Liquid epoxy is poured into a fibre-optic ferrule through a window, and this plug keeps it from running out at the back.

- It fits a rectangular hole in the ferrule's rear, 3.7 mm wide, 1.6 mm high and 3 mm deep.
- A fibre ribbon 3.0 mm wide and 0.3 mm thick runs through the middle of the hole. It must thread through easily beforehand and be sealed afterwards.
- It is pushed in by hand, and must not stand out of the hole, because another part sits flat on the ferrule's rear face.
- The resin cures at about 85 °C with the plug in place, and the plug stays there for life.
- 400,000 a year.

One squeeze does both sealing jobs. The plug is 1.9 mm high for a 1.6 mm hole, and its slot is 0.5 mm high for a 0.3 mm ribbon. Loose on the bench, the ribbon threads through with 0.1 mm above and below. Pushed home, the plug loses 0.3 mm of height: the first 0.2 mm closes the slot to the ribbon's 0.3 mm, and the last 0.1 mm presses the rubber onto the ribbon.

At a height of 1.8 mm, closing the slot uses up the whole squeeze. The rubber above and below the slot is then 0.65 mm thick and has 0.65 mm of room, so it touches the ribbon without pressing on it, and a plug moulded slightly low lets resin through. At 1.9 mm the rubber is 0.7 mm thick, which gives 0.05 mm of squeeze on each side of the ribbon. The plug is moulded only 2.7 mm long, because the squeezed rubber lengthens to about 2.9 mm in the 3 mm hole.

The width matches the hole at 3.7 mm, and the slot is 3.1 mm wide, which leaves 0.3 mm of rubber at each end. At its squeezed length of about 2.9 mm, the plug stays about 0.1 mm below the ferrule's rear face. The front edges above and below have 0.3 mm chamfers, so that the oversize height leads into the hole.

The material is liquid silicone rubber, which takes the cure without softening. It is moulded along the ribbon's direction, with a short blade forming the slot.

CAD program (FreeCAD, mm):

```python
"""Ferrule boot."""

import FreeCAD as App
import Part
from FreeCAD import Vector

PLAY = 0.1
BEVEL = 0.3
FIBRES = 12
FIBRE_PITCH = 0.25
RIBBON_W = FIBRES * FIBRE_PITCH
RIBBON_T = 0.3
DAM_W, DAM_H, DAM_L, DAM_SQUEEZE = 3.7, 1.6, 3, 0.3
DAM_GROWTH = 0.2  # the squeezed rubber lengthens by this much

r = (RIBBON_T + 2 * PLAY) / 2
x = (RIBBON_W + PLAY) / 2 - r
slot_outline = Part.Wire([
    Part.LineSegment(Vector(-x, -r, 0), Vector(x, -r, 0)).toShape(),
    Part.Arc(Vector(x, -r, 0), Vector(x + r, 0, 0), Vector(x, r, 0)).toShape(),
    Part.LineSegment(Vector(x, r, 0), Vector(-x, r, 0)).toShape(),
    Part.Arc(Vector(-x, r, 0), Vector(-x - r, 0, 0), Vector(-x, -r, 0)).toShape(),
])
ribbon_slot = Part.Face(slot_outline).extrude(Vector(0, 0, DAM_L))

# side profile, bevelled at the bottom, extruded across the width
y = (DAM_H + DAM_SQUEEZE) / 2
top = DAM_L - DAM_GROWTH - PLAY
profile = Part.makePolygon([
    Vector(-DAM_W / 2, -y + BEVEL, 0),
    Vector(-DAM_W / 2, y - BEVEL, 0),
    Vector(-DAM_W / 2, y, BEVEL),
    Vector(-DAM_W / 2, y, top),
    Vector(-DAM_W / 2, -y, top),
    Vector(-DAM_W / 2, -y, BEVEL),
    Vector(-DAM_W / 2, -y + BEVEL, 0),
])
dam = Part.Face(profile).extrude(Vector(DAM_W, 0, 0)).cut(ribbon_slot)

result = dam
Part.show(result)
```
